- Carries a valve manifold on the back of a slotted post.
- Datum: middle of the manifold's top edge, on the plate's rear face; x right as seen from the unit's front, z up.
- Post: flat from x -46 to 14, with vertical slots for M5 T-nuts at x -31 and -1. It ends 45 mm above the datum. A screw may enter a slot by 9 mm.
- Manifold: x ±25, z 0 to -26, with M4 threads 10.5 deep at x ±18, z -19 in the face toward the plate.
- Valves fitted later stand above the manifold to z 19, only 1 mm off the plate. A regulator fitted later hangs to z -56, 1.5 mm off it.
- Load: about 0.5 kg and the pull of hoses.
- 200 a year.

The manifold covers its own screws, so they must come from the post's side, while the post's screws must come from behind. The plate is therefore counterbored from both faces: M4 heads sink 4.4 mm into the front, so that it lies flat on the post, and M5 heads sink 5.5 mm into the rear, clear of valves and regulator.

In 8 mm of 6061 this leaves 3.6 mm under the M4 heads and 2.5 mm under the M5 heads. That is enough for half a kilogram. An M5 x 10 enters the slot by 7.5 mm.

The four M5 screws stand at z 16 and -52, above and below the manifold. They can be driven with the manifold already on, before valves and regulator cover them. Their 68 mm spacing resists the pull of the hoses.

The outline is 72 x 88, flush with the post's left edge.

CAD program (FreeCAD, mm):

```python
"""Valve plate."""

import FreeCAD as App
import Part
from FreeCAD import Vector

CLEARANCE = {2.5: 2.9, 3: 3.4, 4: 4.5, 5: 5.5, 6: 6.6}
COUNTERBORE = {2.5: 4.8, 4: 8, 5: 9.5}
COLUMN_D = 30
COLUMN_X = 284
CELLS = (-COLUMN_D / 2, COLUMN_D / 2)
HEAD_SINK = 5.5
VALVE_PLATE_X, VALVE_PLATE_Z, SIDE_PLATE_T = (-46, 26), (-62, 26), 8
MANIFOLD_X = 300
MANIFOLD_SCREWS, MANIFOLD_SINK = [(x, 0, -19) for x in (-18, 18)], 4.4
VALVE_PLATE_SCREWS = [(x + COLUMN_X - MANIFOLD_X, 0, z) for z in (-52, 16) for x in CELLS]
EY = Vector(0, 1, 0)


def block(x, y, z):
    return Part.makeBox(x[1] - x[0], y[1] - y[0], z[1] - z[0], Vector(x[0], y[0], z[0]))


def level(points, x=None, y=None, z=None):
    """The same pattern on another face."""
    return [tuple(old if new is None else new for old, new in zip(p, (x, y, z))) for p in points]


def bored(shape, point, normal, d, depth):
    return shape.cut(Part.makeCylinder(d / 2, depth, Vector(*point), normal * -1))


def counterbored(shape, point, normal, m, sink, through):
    shape = bored(shape, point, normal, CLEARANCE[m], through)
    return bored(shape, point, normal, COUNTERBORE[m], sink)


part = block(VALVE_PLATE_X, (-SIDE_PLATE_T, 0), VALVE_PLATE_Z)
for p in VALVE_PLATE_SCREWS:
    part = counterbored(part, p, EY, 5, HEAD_SINK, SIDE_PLATE_T)
for p in level(MANIFOLD_SCREWS, y=-SIDE_PLATE_T):
    part = counterbored(part, p, EY * -1, 4, MANIFOLD_SINK, SIDE_PLATE_T)

result = part
Part.show(result)
```
